The robot's aluminium shell blocks its 2.4 GHz radio, so each end has an opening that needs a cover which lets radio through. Datum: the horizontal edge where the vertical end face meets the slope above it. The shell is bent there, to an outside radius of 2.4. The slope rises 35 over a depth of 50, which is 61 along its face.

The opening lies in the slope: 274 wide, from 9.5 to 50.5 above the edge. The cover lies on the shell from outside and must keep rain out.

Keep clear of the ultrasonic sensors on the vertical face, 27 across, at x ±179 and 19 below the edge. At the rear there is also a stop button with a 40 mm head, on centre, 66 below the edge. Full sun, −20 to +50 °C. 200 a year, the same for both ends.

Radio rules out metal, and 200 a year doesn't pay for a mould. I take 1.5 mm black polycarbonate, routed flat and bent hot over a form through 55°, with a 2.4 mm inside radius. A laser would char its edges and soot the faces to be bonded.

On the slope the panel runs 60 mm up and, on its bed of adhesive, leaves at least 9 mm of bonding land round the opening. Below the edge it continues 36 mm down the vertical face, so the fold wraps over the shell's corner. It ends 10 mm above the stop button's head.

The lower part is 290 mm wide and passes the sensors with 20 mm to spare. Above the edge it widens to 332; at that width lower down it would touch them. The panel is bonded on with elastic adhesive, which takes up its growth in the sun, so it needs no screw holes. If panel and shell warm from 20 to 80 °C, the panel's 332 mm grow 0.9 mm more than the aluminium, and each end shifts by about 0.5 mm. For that the adhesive must be a bed 1 mm thick, which isn't drawn.

The part in build123d (millimetres):

```python
"""Nose panel, drawn in its place at the robot's front: x across from the middle, y to the rear, z up from the ground.
The brief's datum edge lies at y = -387, z = 566."""

import math
from functools import cache
from build123d import *

SHEET, THIN = 2, 1.2  # thickness, and also inside radius, of the robot's bent aluminium: frame, shell; so the shell's corner has an outside radius of 2 * THIN, which this panel fits
DECK_Z = 380
SHELL_TOP = 601
SHELL_END = 387
CHIN_Y, CHIN_Z, BROW_Y, BROW_Z = 351, 427, 337, 566
PANEL_HALF, PANEL_TOP_HALF, PANEL_BOTTOM, PANEL_T = 145, 166, 530, 1.5
X, Y, Z = Vector(1, 0, 0), Vector(0, 1, 0), Vector(0, 0, 1)


def outline(points):
    """A closed sketch through points; a third number rounds that corner."""
    at = [Vector(p[0], p[1]) for p in points]
    corners = []
    for i, p in enumerate(points):
        radius = p[2] if len(p) > 2 else 0
        a, b = (at[i - 1] - at[i]).normalized(), (at[(i + 1) % len(at)] - at[i]).normalized()
        half = math.radians(a.get_angle(b)) / 2
        back = radius / math.tan(half)
        middle = at[i] + (a + b).normalized() * (radius / math.sin(half) - radius) if radius else None
        corners.append((at[i] + a * back, middle, at[i] + b * back))
    with BuildSketch() as sketch:
        with BuildLine():
            for (start, middle, end), (following, _, _) in zip(corners, corners[1:] + corners[:1]):
                if middle is not None:
                    ThreePointArc(start, middle, end)
                if (following - end).length > 1e-6:
                    Line(end, following)
        make_face()
    return sketch.sketch


def both(half):
    """One half of an outline and its mirror image across the first coordinate."""
    return [*half, *((-p[0], *p[1:]) for p in reversed(half))]


def beside(points, by, closed=False):
    """The line that runs so far to the left of points."""
    at, out = [Vector(p[0], p[1]) for p in points], []
    for i, p in enumerate(at):
        before = p - at[i - 1] if closed or i else at[1] - p
        after = at[(i + 1) % len(at)] - p if closed or i < len(at) - 1 else before
        a, b = Z.cross(before.normalized()), Z.cross(after.normalized())
        q = p + (a + b) * (by / (1 + a.dot(b)))
        out.append((q.X, q.Y))
    return out


def folded(points, t=SHEET, r=SHEET):
    """The section of a sheet that lies to the left of points and is bent to inside radius r."""
    left = [(b[0] - a[0]) * (c[1] - b[1]) > (b[1] - a[1]) * (c[0] - b[0]) for a, b, c in zip(points, points[1:], points[2:])]
    near, far = [0, *(r + t * k for k in left), 0], [0, *(r + t * (not k) for k in left), 0]
    return [(*p, q) for p, q in zip(points, near)] + [(*p, q) for p, q in zip(beside(points, t), far)][::-1]


def prism(along, points, start, end, mode=Mode.ADD):
    """Extrudes an outline, or a sketch, from start to end along X, Y or Z."""
    plane = Plane.YZ.offset(start) if along is X else Plane.XZ.offset(-start) if along is Y else Plane.XY.offset(start)
    sketch = outline(points) if isinstance(points, list) else points
    extrude(plane * sketch, amount=abs(end - start), dir=along * math.copysign(1, end - start), mode=mode)


NOSE = [(-BROW_Y, SHELL_TOP), (-SHELL_END, BROW_Z), (-SHELL_END, CHIN_Z), (-CHIN_Y, DECK_Z)]
BROW = Plane(origin=(0, *NOSE[1]), x_dir=X, z_dir=X.cross(Vector(0, *NOSE[0]) - Vector(0, *NOSE[1])))


@cache
def make_nose_panel():
    run = (Vector(*NOSE[0]) - Vector(*NOSE[1])).length - 1
    with BuildPart() as part:
        prism(X, folded([(-SHELL_END, PANEL_BOTTOM), NOSE[1], tuple(BROW.from_local_coords((0, 4)))[1:]], PANEL_T, 2 * THIN), -PANEL_HALF, PANEL_HALF)
        extrude(BROW * outline(both([(PANEL_HALF, 4), (PANEL_TOP_HALF, run)])), amount=PANEL_T, dir=BROW.z_dir)
    return part.part


result = make_nose_panel()
```
